This is the body of a round air bearing that floats 0.01 mm off a lapped granite face and guides a moving frame.

Heights are from the granite.

- A porous graphite disc, 116.7 in diameter and 4 thick, is the bearing face. Air must reach it from behind.
- The body rests on a steel ball of 16 mm and must tilt on it. Behind the ball the stud has a 15 mm waist from 1.2 past the ball's centre, and widens to 18 from 8 past it.
- The pad must stay on the ball when the frame is lifted off.
- The frame's inner face is at 40 or farther.
- Air comes at 5 bar by a 4 mm hose, through an M5 fitting with a 10 mm body, from the side.
- Load: up to 3 kN, through the ball.
- 13 per machine, 156 a year.

Three kilonewtons over the disc's 10,700 mm² is a mean of 2.8 bar, a little over half the supply, so a 125 mm body is enough. It is turned from 6061-T6 and anodised.

The disc lies in a 117 mm recess and stands 1 mm proud, so the aluminium never meets the granite. Behind it a ring groove, 8 wide at 35 mm radius, spreads the air. A 4.2 mm way leads in from the M5 port, and a 2.5 mm hole drops from it to the groove. The port is 12 above the granite, so the fitting clears it by 7.

The ball's centre is 24 up, which leaves 12 mm of metal between ball and disc. A groove in the socket holds an O-ring that snaps in behind the ball. The body is 30 tall, at least 10 short of the frame.

The model, in CadQuery:

```python
"""Air pad 125."""

import math
import cadquery as cq

GRAPHITE_T = 4
PAD_RIM = 1
RING_GROOVE_W = 8
RING_GROOVE = 2
PORT_Z = 12
PORT_L = 7
AIR_WAY = 4.2
KEEPER_Z = 1.2
KEEPER_W = 2.8
KEEPER_DEPTH = 1.75


class Stud:
    """A ball-ended adjusting stud; its origin is the ball's centre."""

    def __init__(self, name, d, pitch, ball, length, flats, nut_af, nut_h):
        self.name = name
        self.d = d
        self.pitch = pitch
        self.ball = ball
        self.length = length
        self.flats = flats
        self.nut_af = nut_af
        self.nut_h = nut_h

    @property
    def waist(self):
        return self.ball - 1


class Pad:
    """A round air pad; its origin lies on the way, its port points along x, and seat is the height of the ball."""

    def __init__(self, d, t, seat, stud):
        self.d = d
        self.t = t
        self.seat = seat
        self.stud = stud

    @property
    def ring(self):
        return round(0.28 * self.d)

    @property
    def socket(self):
        return self.stud.ball + 1

    @property
    def apex(self):
        """The point of the drill that opens the ball's seat."""
        return self.seat - self.socket / 2 / math.tan(math.radians(59))

    @property
    def port(self):
        return cq.Workplane("YZ", origin=(self.d / 2 - 1, 0, PORT_Z))


LARGE_STUD = Stud("Large stud", 20, 1.5, 16, 90, 14, 30, 10)
GUIDE_PAD = Pad(125, 30, 24, LARGE_STUD)
pad = GUIDE_PAD

socket, inner, outer = pad.socket / 2, pad.ring - RING_GROOVE_W / 2, pad.ring + RING_GROOVE_W / 2
body = (
    cq.Workplane("XZ")
    .polyline([(0, GRAPHITE_T), (inner, GRAPHITE_T), (inner, GRAPHITE_T + RING_GROOVE), (outer, GRAPHITE_T + RING_GROOVE), (outer, GRAPHITE_T),
               (pad.d / 2 - 4, GRAPHITE_T), (pad.d / 2 - 4, PAD_RIM), (pad.d / 2, PAD_RIM), (pad.d / 2, pad.t - 2), (pad.d / 2 - 2, pad.t),
               (socket, pad.t), (socket, pad.seat), (0, pad.apex)])
    .close()
    .revolve(360, (0, 0, 0), (0, 1, 0))
)
body = body.cut(cq.Workplane("XY", origin=(0, 0, pad.seat)).sphere(pad.stud.ball / 2))
body = body.cut(
    cq.Workplane("XY", origin=(0, 0, pad.seat + KEEPER_Z))
    .circle(pad.stud.waist / 2 + KEEPER_DEPTH)
    .extrude(KEEPER_W)
)
body = body.cut(pad.port.circle(13 / 2).extrude(2))  # spot face
body = body.cut(pad.port.circle(5 / 2).extrude(-PORT_L))
body = body.cut(pad.port.circle(AIR_WAY / 2).extrude(inner - pad.d / 2))
body = body.cut(
    cq.Workplane("XY", origin=(pad.ring, 0, GRAPHITE_T))
    .circle(2.5 / 2)
    .extrude(PORT_Z - GRAPHITE_T)
)

result = body
```
